- The curved cover of a buffet food warmer; it rolls back over the food. 2,400 a year.
- Datum: the barrel's axis, mid-length; x along, y back, z up (mm).
- Pan rim: y -182.5 to 172.5 at z 22. The shut lid rests on its front and rolls past its rear with at least 3 to spare.
- Flat end plates, 1.2 thick, outer faces at x ±276, are welded on. The lid turns 90 degrees back about y 14, z -27.
- The rear edge may reach y 185 at most, or it hits a fuel holder when open.
- Handle: two 19 mm flat-footed posts at x ±102, z 62 on the front, pointing 21 degrees above horizontal; M6 screws from inside through a strip 32 wide. 100 N, 35 mm out.
- At most 1.95 kg, as hinge friction holds the lid.
- Steam inside, wiped with a cloth. No dedicated forming tool.

With no forming tool to spend, I fold the barrel on a press brake from 0.8 mm stainless 304: 15 flat facets, 11.5 degrees apart, 184 mm in radius over the ridges. The sheet unrolls to about 545 x 550 mm and weighs 1.9 kg.

Both long edges turn inward by 6 mm. The front lip lies on the pan's rim, so the lid needs no separate rest. The rear edge reaches y 182, within its limit, and its lip passes the rim with 4 mm to spare. The lips stay open, so a cloth can clean behind them.

The handle sits on the second facet from the front edge, which faces 21 degrees up. A full facet is 37 mm wide, enough flat for the posts and the 32 mm strip. The two 6.6 mm holes lie 4 mm below its middle. The shell is 549.6 mm long, to fit between the end plates.

The model, in CadQuery:

```python
"""Lid shell."""

from math import cos, radians, sin, tan
import cadquery as cq

M6_CLEAR = 6.6
LID_POSTS = 204
LID_L = 552
LID_R = 184
LID_T = 0.8
END_T = 1.2
FACETS, FACET, RIDGE_R = 15, 11.5, 2
LID_EDGE = 22  # above the barrel's axis
LIP = 6  # both long edges turn inward, open to a cloth; shut, the front lip lies on the water pan's rim
FIRST_RIDGE = 90 - FACETS * FACET / 2
LID_FLAT = LID_R * cos(radians(FACET / 2))
HANDLE_ANGLE, HANDLE_DROP = FIRST_RIDGE + 1.5 * FACET, 4  # on the second facet, below its middle
SIDES = (1, -1)


def lid_outline():
    """Edges and ridges of the lid, from back to front, about the barrel's axis."""
    angles = [radians(FIRST_RIDGE + k * FACET) for k in range(1, FACETS)]
    ridges = [(LID_R * cos(a), LID_R * sin(a)) for a in angles]
    edge = ridges[0][0] + (ridges[0][1] - LID_EDGE) * tan(radians(FIRST_RIDGE + FACET / 2))
    return [(edge, LID_EDGE), *ridges, (-edge, LID_EDGE)]


handle_y, handle_z = -cos(radians(HANDLE_ANGLE)), sin(radians(HANDLE_ANGLE))
HANDLE_FACET = cq.Plane(
    origin=(0, LID_FLAT * handle_y, LID_FLAT * handle_z),
    xDir=(1, 0, 0),
    normal=(0, handle_y, handle_z),
)
LID_POST_HOLES = [(s * LID_POSTS / 2, -HANDLE_DROP) for s in SIDES]

points = lid_outline()
half_length = LID_L / 2 - END_T

# folded sheet: outside less inside, with concentric bends
shell = (
    cq.Workplane("YZ")
    .polyline(points)
    .close()
    .extrude(half_length, both=True)
    .edges("|X")
    .fillet(RIDGE_R)
)
inside = (
    cq.Workplane("YZ")
    .polyline(points)
    .close()
    .offset2D(-LID_T)
    .extrude(half_length, both=True)
    .edges("|X")
    .fillet(RIDGE_R - LID_T)
)

# open underside between the two lips
mouth = cq.Workplane("XY", origin=(0, 0, LID_EDGE)).box(
    LID_L, 2 * (points[0][0] - LIP), 4 * LID_T
)

post_holes = (
    cq.Workplane(HANDLE_FACET)
    .pushPoints(LID_POST_HOLES)
    .circle(M6_CLEAR / 2)
    .extrude(-2 * LID_T)
)

result = shell.cut(inside).cut(mouth).cut(post_holes)
```
